Design the piece that holds 96 pipette tips, 8 x 12 at 9 mm pitch, first in a transport tub and then in a reusable box. Each tip has a 5.5 mm body under a shoulder 7.0 mm across, with 8 mm of collar above. The box is 115.2 x 81.2 mm inside with 1.1 mm walls; mid-way along each long wall is an opening 26 x 3 mm, its upper edge 1.2 mm below the top. There the piece must click in by hand, come free by a pinch, and take 160 N from eight tips in a row across its width, their seats level within 0.57 mm. The tub offers a chamber 124 x 88 mm, a ledge whose wavy inner edge lies between 119 x 80 and 122 x 84 mm, a lid 19 mm above it, and mid-side pockets 29 mm long and 6.8 deep. It sees steam at 121 °C; 1,000,000 are needed yearly.

Steam and a million pieces a year point to injection-moulded PP. The lid's height sets the deck: 10.5 mm plus 8 mm of collar leaves about half a millimetre free.

A 1.2 mm deck alone would sag far too much under 160 N, so five cross ribs and three long ones, up to 12.3 mm deep, run between the holes. The sag still needs a test. Holes are 5.8 mm with a 6.2 mm mouth, so bodies pass freely and shoulders bear.

The 122 x 86 mm rim rests on ledge or box wall. Gussets measuring 115 x 81 mm centre it in the box, and their ends slope to lead in. On each long side a U-shaped tab, 0.8 mm thick, carries a bead that reaches 0.7 mm into the opening. Its pad stands 3.7 mm above the wall for the pinch. Notches in the rim let the cavity reach into the U, so the tool needs no slides.

CAD program (FreeCAD, mm):

```python
"""Carrier plate."""

import math
import FreeCAD as App
import Part
from FreeCAD import Vector

PITCH, COLUMNS, ROWS = 9, 12, 8  # pitch 9, for multichannel pipettes
RIM_L, RIM_W, RIM_R, RIM_H, WALL, DRAFT = 122, 86, 5, 3, 1.2, 1
DECK_L, DECK_W, DECK_R, DECK_H, EDGE_R = 110, 74, 2.5, 10.5, 0.6
HOLE, HOLE_MOUTH, LEAD_IN = 5.8, 6.2, 0.5  # tip hole 200
RIB, RIB_PITCH, RIB_DRAFT, RIB_DROP, ROOT_R = 0.9, 2 * PITCH, 0.5, 3, 0.4  # crossed ribs under the deck
BOX_L, BOX_W = 115, 81  # over the gussets, which enter the maker's own reusable box with 0.1 a side; its wall ends inside the lip
GUIDE_IN, GUIDE_ANGLE = 1, 58  # gussets, skirt and ribs end on a slope that starts this far inside the rim and leads the plate into the box
TAB_L, TAB_DROP, NOTCH_L, SHUT_DRAFT = 24, 6, 26, 3
TAB_T, TAB_R, PAD_Z = 0.8, 2, 5.5  # the tab turns up in a U and ends in a finger pad above the box's wall
BEAD, BEAD_RAMP, BEAD_LAND, BEAD_BACK = 0.8, 1, 0.4, 0.4  # catches in the box's wall; its back slopes along its swing
BEAD_Z = -0.2  # the crest, which rises as the tab bends and must still pass under the catch before the rim seats
WINDOW, WINDOW_X, WINDOW_Z = 5, 21.5, 7
TAB_Y = DECK_W / 2 + (RIM_H + TAB_DROP - TAB_R) * math.tan(math.radians(DRAFT)) + TAB_R - TAB_T  # the middle of the U, whose inner leg continues the skirt


def lean(height, angle):
    return height * math.tan(math.radians(angle))


def spread(pitch, count):
    """Evenly spaced positions, centred on zero."""
    return [(i - (count - 1) / 2) * pitch for i in range(count)]


def level_edges(part, z):
    """The edges at one height."""
    return [e for e in part.Edges if abs(e.CenterOfMass.z - z) < 1e-4]


def inner_edges(part, z):
    """The inner edges of the level face at one height."""
    face = next(f for f in part.Faces if f.BoundBox.ZLength < 0.01 and abs(f.CenterOfMass.z - z) < 0.01)
    return [e for w in face.Wires if not w.isSame(face.OuterWire) for e in w.Edges]


def rectangle(length, width, radius, z):
    """A centred rectangle, with rounded corners if it has a radius."""
    x, y = length / 2 - radius, width / 2 - radius
    corners = [Vector(x, y, z), Vector(-x, y, z), Vector(-x, -y, z), Vector(x, -y, z)]
    if not radius:
        return Part.makePolygon(corners + corners[:1])
    arcs = [Part.makeCircle(radius, c, Vector(0, 0, 1), 90 * i, 90 * i + 90) for i, c in enumerate(corners)]
    edges = []
    for arc, following in zip(arcs, arcs[1:] + arcs[:1]):
        edges += [arc, Part.makeLine(arc.Vertexes[-1].Point, following.Vertexes[0].Point)]
    return Part.Wire(edges)


def drafted(length, width, radius, foot, height, draft):
    """A rectangle drawn out up or down from its foot, narrowing by the draft."""
    inset = lean(abs(height), draft)
    end = rectangle(length - 2 * inset, width - 2 * inset, radius - inset if radius else 0, foot + height)
    return Part.makeLoft([rectangle(length, width, radius, foot), end], True, True)


def plate_form():
    """Rim and raised deck, filled solid."""
    blocks = []
    for length, width, radius, foot, top in ((RIM_L, RIM_W, RIM_R, 0, RIM_H), (DECK_L, DECK_W, DECK_R, RIM_H, DECK_H)):
        block = drafted(length, width, radius, foot, top - foot, DRAFT)
        blocks.append(block.makeFillet(EDGE_R, level_edges(block, top)))
    form = blocks[0].fuse(blocks[1]).removeSplitter()
    return form.makeFillet(ROOT_R, inner_edges(form, RIM_H))


def tab_section():
    """One tab's section (y, z), and that of the gap between its legs."""
    foot, gap, land = TAB_R - TAB_DROP, TAB_R - TAB_T, BEAD_Z - BEAD_LAND
    skirt, face = TAB_Y - gap - lean(PAD_Z - foot, DRAFT), BOX_W / 2

    def section(radius, points):
        start, middle, end = Vector(0, TAB_Y - radius, foot), Vector(0, TAB_Y, foot - radius), Vector(0, TAB_Y + radius, foot)
        bend = Part.Arc(start, middle, end).toShape()
        sides = Part.makePolygon([end] + [Vector(0, y, z) for y, z in points] + [start])
        return Part.Face(Part.Wire([bend] + sides.Edges))

    room = section(gap, [(2 * TAB_Y - skirt, PAD_Z), (skirt, PAD_Z)])
    tab = section(TAB_R, [(face, land - BEAD_RAMP), (face + BEAD - lean(BEAD_LAND, DRAFT), land), (face + BEAD, BEAD_Z),
                          (face, BEAD_Z + BEAD_BACK), (face - lean(PAD_Z, DRAFT), PAD_Z), (TAB_Y, PAD_Z), (DECK_W / 2 - TAB_T, 0)])
    return tab, room


def along_tabs(section):
    """A section drawn out along the tab on both long sides, its ends drafted from the rim's foot."""
    below, above = TAB_L / 2 - lean(TAB_DROP, SHUT_DRAFT), TAB_L / 2 - lean(PAD_Z, SHUT_DRAFT)
    outline = [(below, -TAB_DROP), (TAB_L / 2, 0), (above, PAD_Z), (-above, PAD_Z), (-TAB_L / 2, 0), (-below, -TAB_DROP), (below, -TAB_DROP)]
    ends = Part.Face(Part.makePolygon([Vector(x, 0, z) for x, z in outline])).extrude(Vector(0, RIM_W, 0))
    zone = section.translated(Vector(-TAB_L, 0, 0)).extrude(Vector(2 * TAB_L, 0, 0)).common(ends)
    return [zone, zone.mirror(Vector(0, 0, 0), Vector(0, 1, 0))]


def notches():
    """The gaps in the rim round the tabs."""
    gap = drafted(NOTCH_L, PITCH, EDGE_R, 0, PAD_Z, -DRAFT)
    return [gap.translated(Vector(0, y, 0)) for y in spread(DECK_W + 2 * lean(RIM_H, DRAFT) + PITCH, 2)]


def windows():
    """Four posts that rise through the long sides of the skirt."""
    post = drafted(WINDOW, 3 * WALL, 0, -RIB_DROP, WINDOW_Z + RIB_DROP, SHUT_DRAFT)
    post = post.makeFillet(EDGE_R, [e for e in level_edges(post, WINDOW_Z) if e.BoundBox.XLength < 0.01])
    return [post.translated(Vector(x, y, 0)) for x in spread(2 * WINDOW_X, 2) for y in spread(DECK_W - WALL, 2)]


def holes():
    """The holes for the tips, each with a lead-in and draft."""
    outline = [(0, -WALL), (HOLE / 2, -WALL), (HOLE / 2 + lean(WALL - LEAD_IN, DRAFT), -LEAD_IN), (HOLE_MOUTH / 2, 0), (0, 0), (0, -WALL)]
    profile = Part.Face(Part.makePolygon([Vector(x, 0, z) for x, z in outline]))
    hole = profile.revolve(Vector(0, 0, 0), Vector(0, 0, 1), 360)
    return [hole.translated(Vector(x, y, DECK_H)) for x in spread(PITCH, COLUMNS) for y in spread(PITCH, ROWS)]


under_rim, under_deck = RIM_H - WALL, DECK_H - WALL
outside, openings, (tabs, gaps) = plate_form(), [*notches(), *windows(), *holes()], map(along_tabs, tab_section())

# skirt and gussets below the rim, sloping in
depth = under_rim + RIB_DROP
skirt = drafted(DECK_L, DECK_W, DECK_R, under_rim, -depth, RIB_DRAFT)
gusset = drafted(RIB, BOX_W, 0, under_rim, -depth, RIB_DRAFT)
gussets = [gusset.translated(Vector(x, 0, 0)) for x in spread(PITCH, COLUMNS - 1) if abs(x) > NOTCH_L / 2]
gusset = drafted(BOX_L, RIB, 0, under_rim, -depth, RIB_DRAFT)
gussets += [gusset.translated(Vector(0, y, 0)) for y in spread(PITCH, ROWS - 1)]
cheeks = drafted(NOTCH_L + 2 * WALL, BOX_W, 0, under_rim, -under_rim, DRAFT)  # cheeks beside the notches
slope = drafted(RIM_L - 2 * GUIDE_IN, RIM_W - 2 * GUIDE_IN, 0, under_rim, -depth, GUIDE_ANGLE)
guide = skirt.multiFuse(gussets + [cheeks]).removeSplitter().common(slope).removeSplitter()

# the room between the ribs, which widens downward
height = under_deck + RIB_DROP
wider = 2 * lean(height, RIB_DRAFT)
room = drafted(DECK_L - 2 * WALL + wider, DECK_W - 2 * WALL + wider, DECK_R - WALL, -RIB_DROP, height, RIB_DRAFT)
rib = drafted(RIB - wider, DECK_W, 0, -RIB_DROP, height, -RIB_DRAFT)
ribs = [rib.translated(Vector(x, 0, 0)) for x in spread(RIB_PITCH, COLUMNS // 2 - 1)]
rib = drafted(DECK_L, RIB - wider, 0, -RIB_DROP, height, -RIB_DRAFT)
ribs += [rib.translated(Vector(0, y, 0)) for y in spread(RIB_PITCH, ROWS // 2 - 1)]
cells = []
for cell in room.cut(ribs).removeSplitter().Solids:
    # all but the foot and the deck's corners, which are round already
    edges = [e for e in cell.Edges if e.CenterOfMass.z > -RIB_DROP + 0.01
             and (abs(e.CenterOfMass.x) < DECK_L / 2 - DECK_R or abs(e.CenterOfMass.y) < DECK_W / 2 - DECK_R)]
    cells.append(cell.makeFillet(ROOT_R, edges))

pocket = drafted(RIM_L - 2 * WALL, RIM_W - 2 * WALL, RIM_R - WALL, 0, under_rim, DRAFT)
pocket = pocket.makeFillet(ROOT_R, level_edges(pocket, under_rim))
plate = outside.cut(pocket).removeSplitter()
plate = plate.makeChamfer(LEAD_IN, inner_edges(plate, 0))
plate = plate.fuse(guide).removeSplitter()
roots = [e for e in level_edges(plate, under_rim)
         if abs(e.CenterOfMass.x) < BOX_L / 2 - ROOT_R and abs(e.CenterOfMass.y) < BOX_W / 2 - ROOT_R]
plate = plate.makeFillet(ROOT_R, roots)
plate = plate.cut(cells + openings).removeSplitter()
plate = plate.fuse(tabs).removeSplitter()
plate = plate.cut(gaps).removeSplitter()

result = plate
Part.show(result)
```
